The body carries four latch modules under a drone and houses the decoder. Datum: centre of the underside, z up, front at −y.

- **Modules:** backs 44 mm from centre. In each side's own x (to the right, seen from outside) and z, they hang at (−9.5, 12) and (12, 3.4). Their 2 mm screws at (0.3, 20.3), (19.2, 27) and (19.2, 5.4) reach 7 mm in. Each pulls 30 N down.
- **Parcel ring:** hangs in a slot 5.6 wide, 13 high, at x 0, and needs 15 mm behind the module.
- **Mounting plate:** on top at z 38, with M3 screws at (±26.4, ±26.4) and 3 × 1.4 pegs at (0, ±26.4). Aircraft screw tips reach z 35 at (±14.5, ±26.4). At (14.5, 26.4) and (−14.5, −26.4), over the leads, the plate has collars round them, 7.6 across, that also reach down to z 35.
- **Board:** 32.5 × 30, 2 mm screws at (±13.4, ±12.15), 23 mm free above.
- **Lid:** 44.4 square, 2 thick, flush on top.
- **Leads:** 4 mm wide, entering at each side's top, x −14.3; the rear supply lead gets tugged.

Showers get in. We need 150 a year.

At 150 a year a mould doesn't pay, so the body is printed in PETG, upright. That decides the undersides: the wells end in gables and the lugs slope underneath, so nothing needs support.

Each module rests on two lugs, 5 wide and 2.2 high. At 15 N each, the root shears at 15 / 11 = 1.4 MPa, and the screws only hold the module to the side. The outer wall is 8 mm thick, which holds the 7 mm that those screws reach in. Behind it a 10 mm well gives the ring 18 mm in all.

The pocket is 45 mm square, with posts for the board at z 11 and four columns for the lid. Channels 10 wide and 6 deep bring the leads in. The supply lead is tied to a ledge in the pocket, and two 3 mm holes drain the floor.

On top, the front peg gets a round 3.3 mm hole and the rear one a slot 4.3 long, because two round holes would not always fit two prints. The plate's screws go into heat-set inserts.

CAD program (build123d, mm):

```python
"""Body."""

from build123d import *

SIDES = (0, 90, 180, 270)  # front, right, rear, left
PLAY = 0.3  # bevel on the lugs' top outer edges
LEAD_IN = 0.4
EDGE = 0.4  # broken outside edges
INSERT_D = 4
INSERT_DEPTH = 6.6
SMALL_CLEAR = 2.2
SMALL_PILOT = 1.6
COVER_SCREW_L = 20
BOARD_SCREW_L = 8
TIP_ROOM = 1.2  # pilot hole beyond a screw's tip
PEG_HOLE = 3.3
PEG_DEPTH = 2
PEG_SLOT = 1  # a peg that only clocks a piece lies in a slot, so much longer than wide, which takes up the prints' scatter
SERVO_X = -14.3
BODY_W, BODY_H, BODY_CORNER, BODY_R = 88, 38, 10.3, 1
CHANNEL_W, CHANNEL_DEPTH = 10, 6
POCKET_W, POCKET_R, POCKET_FLOOR = 45, 3, 2.4  # room for the decoder and spare lead
WELL_L, WELL_W, WELL_AT, WELL_H = 50, 10, 31, 23  # gabled wells in the underside
LUG_W, LUG_H, LUG_OUT = 5, 2.2, 1.4  # a latch module hangs on two lugs, so its screws only hold it to the side
LUGS = [(-9.5, 12), (12, 3.4)]  # the middles of their flat tops
LID_T = 2
COLUMN_AT, POST_D = 19.8, 5.2
DRAIN_D, DRAIN_AT = 3, 16  # rain that runs in along the leads leaves by the pocket's floor
CHANNEL_Z = BODY_H - CHANNEL_DEPTH
LEDGE_W, LEDGE_L, LEDGE_BAR, LEDGE_H = 4.4, 6, 2.4, 5.6  # the rear channel's leads are tied to this ledge in the pocket
STRAP_W = 2.5
STRAP_T = 1
STRAP_ROOM = 1
STRAP_AT = (-SERVO_X, POCKET_W / 2 - 2.7, CHANNEL_Z - LEDGE_BAR)
ROW_Y, OUTER_X, INNER_X = 26.4, 26.4, 14.5
PLATE_SCREWS = [(sx * OUTER_X, sy * ROW_Y) for sy in (-1, 1) for sx in (-1, 1)]
AIRCRAFT_HOLES = [(sx * INNER_X, sy * ROW_Y) for sy in (-1, 1) for sx in (-1, 1)]
OVER_CHANNEL = [(x, y) for x, y in AIRCRAFT_HOLES if x * y > 0]
TIP_HOLE_D, TIP_HOLE_DEPTH = 4, 4  # in the body, under the other two
PLATE_PEGS = [(0, -ROW_Y), (0, ROW_Y)]  # the front one locates the plate, the rear one clocks it
BASE_T, COVER_T = 10, 3
NOTCH_W = 5.6
NOTCH_H = 13
COVER_SCREWS = [(0.3, 20.3), (19.2, 27), (19.2, 5.4)]
BOARD_T = 1.6
BOARD_Z = 11
BOARD_HOLES = [(sx * 13.4, sy * 12.15) for sy in (-1, 1) for sx in (-1, 1)]


def side_plane(angle):
    """The frame of the latch module on one side of the body."""
    return Plane(Rot(0, 0, angle) * Location(Plane.XZ.offset(BODY_W / 2)))


def notch_outline():
    with BuildSketch(mode=Mode.PRIVATE) as notch:
        SlotOverall(2 * NOTCH_H, NOTCH_W, rotation=90)
    return notch.sketch


wall = POCKET_W / 2
with BuildPart() as body:
    with BuildSketch() as plan:
        Rectangle(BODY_W, BODY_W)
        chamfer(plan.vertices(), BODY_CORNER)
        fillet(plan.vertices(), BODY_R)
    extrude(amount=BODY_H)
    chamfer(body.edges().group_by(Axis.Z)[0], EDGE)
    with BuildSketch(Plane.XY.offset(POCKET_FLOOR)):  # pocket, with four columns for the lid
        RectangleRounded(POCKET_W, POCKET_W, POCKET_R)
    extrude(amount=BODY_H, mode=Mode.SUBTRACT)
    with BuildSketch(Plane.XY.offset(POCKET_FLOOR)):
        with PolarLocations(COLUMN_AT + POST_D / 2, len(SIDES)):
            SlotCenterToCenter(POST_D, POST_D)
    extrude(amount=BODY_H - LID_T - POCKET_FLOOR)
    with BuildSketch(Plane.XY.offset(POCKET_FLOOR)):  # posts for the board
        with Locations(*BOARD_HOLES):
            Circle(POST_D / 2)
    extrude(amount=BOARD_Z - POCKET_FLOOR)
    with BuildSketch(Plane.XY.offset(BODY_H)):  # wire channels
        with PolarLocations(0, len(SIDES)):
            with Locations((SERVO_X, -(BODY_W + POCKET_W) / 4)):
                Rectangle(CHANNEL_W, (BODY_W - POCKET_W) / 2 + 2)
    extrude(amount=-CHANNEL_DEPTH, mode=Mode.SUBTRACT)
    upright = body.edges().filter_by(Axis.Z).filter_by_position(Axis.Z, CHANNEL_Z, BODY_H)
    fillet([e for e in upright if max(abs(e.center().X), abs(e.center().Y)) > BODY_W / 2 - EDGE], BODY_R)  # their mouths
    with BuildSketch(Plane.YZ.offset(STRAP_AT[0])):  # ledge, with a tunnel for the cable tie
        Polygon((wall, CHANNEL_Z), (wall - LEDGE_L, CHANNEL_Z), (wall - LEDGE_L, CHANNEL_Z - LEDGE_H), (wall, CHANNEL_Z - LEDGE_H - LEDGE_L), align=None)
        with Locations(STRAP_AT[1:]):
            Rectangle(STRAP_W + STRAP_ROOM, STRAP_T + STRAP_ROOM, align=(Align.CENTER, Align.MAX), mode=Mode.SUBTRACT)
    extrude(amount=LEDGE_W / 2, both=True)
    with Locations((0, 0, POCKET_FLOOR)):
        with PolarLocations(DRAIN_AT, 2, 90):
            Hole(DRAIN_D / 2, POCKET_FLOOR)
    for angle in SIDES:
        side = side_plane(angle)
        across = Plane(Rot(0, 0, angle) * Location(Plane.YZ))
        with BuildSketch(across):  # well
            Polygon((-WELL_AT - WELL_W / 2, 0), (-WELL_AT + WELL_W / 2, 0), (-WELL_AT + WELL_W / 2, WELL_H),
                    (-WELL_AT, WELL_H + WELL_W / 2), (-WELL_AT - WELL_W / 2, WELL_H), align=None)
        extrude(amount=WELL_L / 2, both=True, mode=Mode.SUBTRACT)
        extrude(side * notch_outline(), amount=WELL_AT - BODY_W / 2, mode=Mode.SUBTRACT)  # room for the parcel's ring
        for x, y in LUGS:
            with BuildSketch(Plane(side.from_local_coords((x, y, 0)), x_dir=side.z_dir, z_dir=-side.x_dir)):
                Polygon((0, 0), (0, -LUG_H), (LUG_OUT, LUG_OUT - LUG_H), (LUG_OUT, -PLAY), (LUG_OUT - PLAY, 0), align=None)
            extrude(amount=LUG_W / 2, both=True)
        with Locations(side):
            with Locations(*COVER_SCREWS):
                CounterSinkHole(SMALL_PILOT / 2, SMALL_CLEAR / 2, COVER_SCREW_L - COVER_T - BASE_T + TIP_ROOM, 90)
    with Locations((0, 0, BODY_H)):
        with Locations(*PLATE_SCREWS):
            CounterSinkHole(INSERT_D / 2, INSERT_D / 2 + LEAD_IN, INSERT_DEPTH, 90)
        with Locations(PLATE_PEGS[0]):
            CounterSinkHole(PEG_HOLE / 2, PEG_HOLE / 2 + LEAD_IN, PEG_DEPTH, 90)
        with Locations(*[p for p in AIRCRAFT_HOLES if p not in OVER_CHANNEL]):
            Hole(TIP_HOLE_D / 2, TIP_HOLE_DEPTH)
    with BuildSketch(Plane.XY.offset(BODY_H)):  # the rear peg's slot points at the front peg
        with Locations(PLATE_PEGS[1]):
            SlotCenterToCenter(PEG_SLOT, PEG_HOLE, rotation=90)
    extrude(amount=-PEG_DEPTH, mode=Mode.SUBTRACT)
    chamfer(body.edges(Select.LAST).group_by(Axis.Z)[-1], LEAD_IN)
    with Locations((0, 0, BOARD_Z)):
        with Locations(*BOARD_HOLES):
            CounterSinkHole(SMALL_PILOT / 2, SMALL_CLEAR / 2, BOARD_SCREW_L - BOARD_T + TIP_ROOM, 90)

result = body.part
```
